In a solar toy car, this pinion sits on a motor shaft of 0.8 mm that stands 4.5 mm out of the motor's front face. It drives a 24-tooth crown gear of module 0.5 at 3 : 1. The crown's axis crosses the shaft's line at a right angle, 9.6 mm ahead of that face; its teeth lie 5.8 to 6.8 mm from its own axis, with tips 1.85 mm and roots 2.95 mm to the side of the shaft's centre. A rib fills the first 1.1 mm ahead of the motor, and the crown's sleeve starts 6.3 mm ahead. The shaft gives 0.07 mN m at 8,000 rpm and reaches 14,000 rpm unloaded, without lubricant. 100,000 pieces are fitted each year at the factory.

3 : 1 against 24 teeth gives 8 teeth. So few would be weak at the root, so I shift the profile outward by 0.3 module; the tip radius would become 2.65 mm, but there the teeth run to a point, so I cut them back to 2.55 mm, which leaves 0.17 mm across each tip and clears the crown's roots by 0.4 mm. Moulded acetal runs dry and costs little at this size.

The pinion is 3.6 mm long and reaches from 1.7 to 5.3 mm ahead of the motor, so it covers the crown's teeth with over 1 mm to spare at each end and touches neither rib nor sleeve. The bore is blind, 2.8 mm deep: pressed on until the shaft meets its floor, the pinion sits in the right place without a gauge. A round bore in so small a part would need a very close tolerance. Instead, three flats on a 0.7 mm circle grip the shaft, and the material yields into the corners between them.

CAD program (build123d, mm):

```python
"""Motor pinion. Pressed on until the shaft meets the floor of its bore. Three flats grip the shaft, and yield into the corners between them. Origin in the middle of the end toward the motor, 1.7 mm ahead of the motor's front face; z points away from the motor"""

import math
from build123d import *

GRIP = 0.1  # on the diameter: the flats stand so far into the shaft, in a bore that otherwise clears it
LEAD_IN = 0.3
MODULE, PRESSURE_ANGLE = 0.5, 20
PINION_TEETH = 8
PINION_SHIFT = 0.3
PINION_TIP = 2.55
THINNING, PINION_THINNING = 0.06, 0.12  # each tooth's share of the backlash
PINION_L, PINION_Y = 3.6, 18.3
MOTOR_SHAFT_D = 0.8
MOTOR_SHAFT_L = 4.5
MOTOR_Y = 20  # the motor's front face; this and PINION_Y, the pinion's end toward it, count rearward from the car's front axle
ON_BASE = (Align.CENTER, Align.CENTER, Align.MIN)


def involute_teeth(teeth, shift, tip, thinning=THINNING):
    """Outline of a spur gear with a tooth on +x."""
    pitch, angle = MODULE * teeth / 2, math.radians(PRESSURE_ANGLE)
    base, root = pitch * math.cos(angle), pitch - (1.25 - shift) * MODULE
    thick = MODULE * (math.pi / 2 + 2 * shift * math.tan(angle)) - thinning

    def flank(r, side):
        roll = math.acos(min(base / r, 1))
        half = thick / (2 * pitch) + math.tan(angle) - angle - math.tan(roll) + roll
        return Vector(r, 0).rotate(Axis.Z, side * math.degrees(half))

    start = max(base, root)
    with BuildSketch() as outline:
        with BuildLine():
            for turn in (360 * k / teeth for k in range(teeth)):
                up, down = ([flank(r, side).rotate(Axis.Z, turn) for r in (root, start, (start + tip) / 2, tip)] for side in (-1, 1))
                for points in (up, down):
                    ThreePointArc(*points[1:])
                    if start > root:
                        Line(*points[:2])
                Line(up[-1], down[-1])
                Line(down[0], up[0].rotate(Axis.Z, 360 / teeth))
        make_face()
    return outline.sketch


depth = PINION_Y - MOTOR_Y + MOTOR_SHAFT_L
with BuildPart() as pinion:
    extrude(involute_teeth(PINION_TEETH, PINION_SHIFT, PINION_TIP, PINION_THINNING), amount=PINION_L, dir=(0, 0, 1))
    with BuildSketch():
        Circle(MOTOR_SHAFT_D / 2 + 0.1)
        RegularPolygon((MOTOR_SHAFT_D - GRIP) / 2, 3, major_radius=False, mode=Mode.INTERSECT)
    extrude(amount=depth, mode=Mode.SUBTRACT)
    Cone(MOTOR_SHAFT_D / 2 + 0.2, MOTOR_SHAFT_D / 2 - 0.1, LEAD_IN, align=ON_BASE, mode=Mode.SUBTRACT)

result = pinion.part
```
